This cover closes the gear room of a small RC servo and hangs the servo in its mounting plate. Millimetres; z up from the joint with the layer below, x from the middle toward the output.

- Lip of the layer below: round-ended, 38.66 × 18.56, 1.4 high, centred at x 0.25; round its foot a seal ring of 0.5 cord.
- Output, x 11.1: bearing 10 × 2.5 from z 5.7, up to 420 N sideways; shaft 5.99, sealed by an O-ring of 0.5 cord.
- Pin bushes 3.62 × 2, x 0.9 and −7.8, from z 5.6.
- Gear tops: output wheel 16.04, z 3.5; wheel 13.56 at x 0.9 and pinion 4.95 at x −7.8, z 5.5.
- Plate: top at z 0.4, opening 41.5 × 21.5; 4.5 holes on 49 × 10, open to the ends.
- Four M1.6 × 20 screws on 35 × 16.6, heads 3; their threads start at z −10.
- Nothing above z 9.9.
- Label 12.7 × 9.7 × 0.1, sunk in the roof at x −6.5.
- Dust and splashes; 1,500 a year.

The bearing seat has to stay true under 420 N while the cover stays thin, so it is milled from 6061 bar: first the gear side, with the bearing and bush seats, then the roof.

The ceiling has two levels. It is 3.8 mm above the joint over the output wheel and 5.8 mm over the taller gears, 0.3 mm clear of each. The bearing's seat is bored to 9.99 mm for a light press.

Above the bearing a 6.8 mm gland leaves 0.405 mm for the 0.5 mm cord, a 19% squeeze. The boss ends 9.4 mm above the joint, inside the limit.

The gear room has round ends to match the lip, so the corners keep metal for the screws. Their seats at 6.7 mm put 3.3 mm of thread into the bottom piece.

The ears are 2.4 mm thick and in one piece with the cover. A chamfer round the room's mouth holds the seam's seal ring.

The part in build123d (millimetres):

```python
"""Top case. Here z = 0 is the servo's underside, 16 below the joint."""

import math
from collections import namedtuple
from build123d import *

LENGTH, WIDTH, HEIGHT = 40.8, 21, 25.4
BOW_R, CORNER_R = 50, 0.8
HIGH_SEAM = 16
LEAD_IN = 0.3
FINE_BREAK = 0.1
EAR_SPAN, EAR_BOW_R, EAR_CORNER_R = 54.4, 45, 1
EAR_LOW, EAR_TOP = 16.4, 18.8
MOUNT_PITCH, MOUNT_D, MOUNT_SLOT = (49, 10), 4.5, 3
WALL_TOP, RIM_Z, APRON_Z, PLATEAU_Z, CROWN_Z = 23.3, 23.7, 24, 24.55, 25.1
APRON_W = 17.6
CROWN_FRONT, CROWN_BACK, CROWN_W, CROWN_R = -15.6, 2.6, 14.7, 1.3
WING_FRONT, WING_BACK, NOSE_W, WING_R, FRONT_BLEND_R, BACK_BLEND_R = -8.5, 6.3, 13.9, 0.65, 0.78, 1.1
BOSS_D, BOSS_BEVEL, VEE_W, VEE_ANGLE = 11.1, 0.5, 0.8, 120
VEE_DEPTH = VEE_W / 2 / math.tan(math.radians(VEE_ANGLE / 2))
LABEL_X = -6.5
LABEL_SIZE = (13, 10)
LABEL_R = 0.8
LABEL_DEPTH = 0.15
SCREW_PITCH = (35, 16.6)
SCREW_CLEAR = 1.8
LEDGE_Z, LEDGE_R, SCREW_SEAT_Z, SCREW_SEAT_D = 23.1, 1.75, 22.7, 3.2
ROOM_L = 38.7
ROOM_W = 18.6
TOP_ROOM_X = 0.25
SEAL_GROOVE = 0.65
BACKLASH = 0.008
Gear = namedtuple("Gear", "module teeth shift addendum backlash", defaults=[BACKLASH])
FIRST_PINION, SECOND_WHEEL = Gear(0.3, 11, 0.5, 0.8), Gear(0.3, 47, -0.5, 1)
THIRD_WHEEL = Gear(0.3, 44, -0.4, 1)
THIRD_PINION, OUTPUT_WHEEL = Gear(0.4, 12, 0.4, 0.85), Gear(0.4, 39, -0.4, 0.95)
GEAR_ROOM = 0.2


def tip_d(gear):
    return gear.module * (gear.teeth + 2 * gear.addendum + 2 * gear.shift)


def centres(pinion, wheel):
    return pinion.module * (pinion.teeth + wheel.teeth) / 2


OUTPUT_X = 11.1
CENTRE_X = OUTPUT_X - centres(THIRD_PINION, OUTPUT_WHEEL)
SECOND_X = CENTRE_X - centres(FIRST_PINION, SECOND_WHEEL)
Stub = namedtuple("Stub", "d pilot length")
FIRST_STUB = Stub(3.6, 3, 0.9)
THIRD_STUB = Stub(5.1, 4.4, 1.8)
END_FLOAT, FIRST_Z, SECOND_FACE, WHEEL_FACE = 0.1, 13.2, 1, 4
SECOND_Z = FIRST_Z + FIRST_STUB.length + GEAR_ROOM
WHEEL_Z = SECOND_Z + SECOND_FACE + GEAR_ROOM
THIRD_WHEEL_Z = WHEEL_Z + WHEEL_FACE + GEAR_ROOM
STACK_TOP = THIRD_WHEEL_Z + THIRD_STUB.length
CENTRE_PIN_L = 11.8
PIN_END_ROOM = 0.3
BUSH_SEAT_D = 3.6
BEARING_D = 10
BEARING_W = 2.5
HIGH_BEARING_Z = STACK_TOP + GEAR_ROOM
RELIEF_D, RELIEF_H = 8.4, 0.1
SHAFT_HOLE_D = 6.1
GLAND_D = 6.8
GLAND_H = 0.65
LOW_CEILING, HIGH_CEILING = (z + END_FLOAT + GEAR_ROOM for z in (WHEEL_Z + WHEEL_FACE, STACK_TOP))
HIGH_CEILING_END, POCKET_R, MOUTH_Z = 3, 1.6, STACK_TOP
MOTOR_FACE_Z = 11.5
BEARING_SEAT_D = BEARING_D - 0.01
PIN_TOP, ROOF_BUSH_Z = MOTOR_FACE_Z + CENTRE_PIN_L, STACK_TOP + END_FLOAT
ROOF_BUSH_L = PIN_TOP + PIN_END_ROOM - ROOF_BUSH_Z
BASE = (Align.CENTER, Align.CENTER, Align.MIN)
HANG = (Align.CENTER, Align.CENTER, Align.MAX)
SCREWS = [(sx * SCREW_PITCH[0] / 2, sy * SCREW_PITCH[1] / 2) for sx in (-1, 1) for sy in (-1, 1)]
MOUNTS = [(sx * MOUNT_PITCH[0] / 2, sy * MOUNT_PITCH[1] / 2) for sx in (-1, 1) for sy in (-1, 1)]


def level(z):
    return Plane.XY.offset(z)


def corner(sketch, x, y):
    return sketch.vertices().sort_by_distance((x, y, 0))[0]


def bowed(length, bow_r, corner_r):
    """Straight sides and bowed ends."""
    with BuildSketch() as plan:
        Rectangle(length + 1, WIDTH)
        for side in (-1, 1):
            with Locations((side * (length / 2 - bow_r), 0)):
                Circle(bow_r, mode=Mode.INTERSECT)
        fillet([v for v in plan.vertices() if abs(v.Y) > 1], corner_r)
    return plan.sketch


def case_plan():
    return bowed(LENGTH, BOW_R, CORNER_R)


def ear_plan():
    return bowed(EAR_SPAN, EAR_BOW_R, EAR_CORNER_R)


def room_plan(inset=0):
    with BuildSketch() as plan:
        SlotOverall(ROOM_L - 2 * inset, ROOM_W - 2 * inset)
    return plan.sketch


def top_room_plan(inset=0):
    return Pos(TOP_ROOM_X, 0) * room_plan(inset)


def band(x0, x1, width):
    with BuildSketch() as plan:
        with Locations(((x0 + x1) / 2, 0)):
            Rectangle(x1 - x0, width)
    return plan.sketch


def plateau_plan():
    """Foot of the keyhole-shaped plateau: crown, wings and the nose round the output."""
    crown, wing, nose = CROWN_W / 2, APRON_W / 2, NOSE_W / 2
    with BuildSketch() as plan:
        add(band(CROWN_FRONT, WING_FRONT, CROWN_W))
        add(band(WING_FRONT, WING_BACK, APRON_W))
        add(band(WING_BACK, OUTPUT_X, NOSE_W))
        with Locations((OUTPUT_X, 0)):
            Circle(nose)
        for x, y, r in ((CROWN_FRONT, crown, CROWN_R), (WING_FRONT, crown, FRONT_BLEND_R), (WING_FRONT, wing, WING_R),
                        (WING_BACK, wing, WING_R), (WING_BACK, nose, BACK_BLEND_R)):
            fillet([corner(plan, x, y), corner(plan, x, -y)], r)
    return plan.sketch


def crown_plan():
    """Foot of the label plateau; its front bevels run on from those below."""
    rise = PLATEAU_Z - APRON_Z
    with BuildSketch() as plan:
        with Locations(((CROWN_FRONT + CROWN_BACK) / 2, 0)):
            RectangleRounded(CROWN_BACK - CROWN_FRONT - 2 * rise, CROWN_W - 2 * rise, CROWN_R - rise)
    return plan.sketch


def apron_plan():
    with BuildSketch() as plan:
        add(plateau_plan())
        add(band(-LENGTH, 0, APRON_W))
    return plan.sketch


def ledge_plan():
    """The four lowered corners that the screw heads stand on."""
    with BuildSketch() as plan:
        for x, y in SCREWS:
            with Locations((x + math.copysign(LEDGE_R, x), y + math.copysign(LEDGE_R, y))):
                RectangleRounded(4 * LEDGE_R, 4 * LEDGE_R, LEDGE_R)
    return plan.sketch


def high_pocket_plan():
    """Head room for the second pinion and the third wheel."""
    with BuildSketch() as plan:
        add(top_room_plan())
        add(band(-LENGTH, HIGH_CEILING_END, WIDTH), mode=Mode.INTERSECT)
        fillet(plan.vertices().group_by(Axis.X)[-1], POCKET_R)
        with Locations((CENTRE_X, 0)):
            Circle(tip_d(THIRD_WHEEL) / 2 + GEAR_ROOM)
    return plan.sketch


def bore(x, y, d, z0, z1, mode=Mode.SUBTRACT):
    with Locations((x, y, z0)):
        Cylinder(d / 2, z1 - z0, align=BASE, mode=mode)


def lead_in(x, y, d, z, way, size=LEAD_IN):
    """Chamfers the mouth of a hole that opens at z, upward (1) or downward (-1)."""
    with Locations(Location((x, y, z), (90 - 90 * way, 0, 0))):
        Cone(d / 2, d / 2 + size, size, align=HANG, mode=Mode.SUBTRACT)


def rim_edges(part, z, inner=False):
    face = part.faces().filter_by(Plane.XY).filter_by(lambda f: abs(f.center().Z - z) < 1e-4).sort_by(SortBy.AREA)[-1]
    return max(face.inner_wires(), key=lambda w: w.length).edges() if inner else face.outer_wire().edges()


with BuildPart() as case:
    extrude(level(HIGH_SEAM) * case_plan(), APRON_Z - HIGH_SEAM)
    chamfer(rim_edges(case, APRON_Z), APRON_Z - WALL_TOP)
    with BuildSketch(level(RIM_Z)):
        Rectangle(EAR_SPAN, 2 * WIDTH)
        add(apron_plan(), mode=Mode.SUBTRACT)
    extrude(amount=APRON_Z - RIM_Z, mode=Mode.SUBTRACT)
    extrude(level(APRON_Z) * plateau_plan(), PLATEAU_Z - APRON_Z, taper=45)
    extrude(level(PLATEAU_Z) * crown_plan(), CROWN_Z - PLATEAU_Z, taper=45)
    with BuildSketch(level(CROWN_Z)):
        with Locations((LABEL_X, 0)):
            RectangleRounded(*LABEL_SIZE, LABEL_R)
    extrude(amount=-LABEL_DEPTH, mode=Mode.SUBTRACT)

    # Output boss with four vee cuts
    bore(OUTPUT_X, 0, BOSS_D, PLATEAU_Z, HEIGHT, Mode.ADD)
    chamfer(rim_edges(case, HEIGHT), BOSS_BEVEL)
    for plane in (Plane.XZ, Plane.YZ):
        with BuildSketch(Plane((OUTPUT_X, 0, HEIGHT), plane.x_dir, plane.z_dir)):
            Polygon((-VEE_W / 2, 0), (0, -VEE_DEPTH), (VEE_W / 2, 0), align=None)
        extrude(amount=BOSS_D / 2, both=True, mode=Mode.SUBTRACT)

    # Ears with open mounting holes
    with BuildSketch(level(EAR_LOW)):
        add(ear_plan())
        for x, y in MOUNTS:
            with Locations((x, y)):
                Circle(MOUNT_D / 2, mode=Mode.SUBTRACT)
            with Locations((x + math.copysign(MOUNT_D / 2, x), y)):
                Rectangle(MOUNT_D, MOUNT_SLOT, mode=Mode.SUBTRACT)
    extrude(amount=EAR_TOP - EAR_LOW)

    # Gear room and seal groove
    extrude(level(HIGH_SEAM) * top_room_plan(), LOW_CEILING - HIGH_SEAM, mode=Mode.SUBTRACT)
    chamfer(rim_edges(case, HIGH_SEAM, inner=True), SEAL_GROOVE)
    extrude(level(LOW_CEILING) * high_pocket_plan(), HIGH_CEILING - LOW_CEILING, mode=Mode.SUBTRACT)

    # Bearing seat, relieved for the inner ring, the shaft seal's gland, and the two bush seats
    seat_top = HIGH_BEARING_Z + BEARING_W
    bore(OUTPUT_X, 0, BEARING_SEAT_D, LOW_CEILING, seat_top)
    bore(OUTPUT_X, 0, RELIEF_D, seat_top, seat_top + RELIEF_H)
    bore(OUTPUT_X, 0, GLAND_D, seat_top, seat_top + GLAND_H)
    lead_in(OUTPUT_X, 0, GLAND_D, seat_top + RELIEF_H, -1, FINE_BREAK)
    bore(OUTPUT_X, 0, SHAFT_HOLE_D, seat_top, HEIGHT)
    lead_in(OUTPUT_X, 0, BEARING_SEAT_D, MOUTH_Z, -1)
    bore(OUTPUT_X, 0, BEARING_SEAT_D + 2 * LEAD_IN, LOW_CEILING, MOUTH_Z)
    for x in (CENTRE_X, SECOND_X):
        bore(x, 0, BUSH_SEAT_D, HIGH_CEILING, ROOF_BUSH_Z + ROOF_BUSH_L)
        lead_in(x, 0, BUSH_SEAT_D, HIGH_CEILING, -1)

    # Screw ledges
    extrude(level(LEDGE_Z) * ledge_plan(), HEIGHT - LEDGE_Z, mode=Mode.SUBTRACT)
    for x, y in SCREWS:
        bore(x, y, SCREW_SEAT_D, SCREW_SEAT_Z, LEDGE_Z)
        bore(x, y, SCREW_CLEAR, HIGH_SEAM, SCREW_SEAT_Z)

result = case.part
```
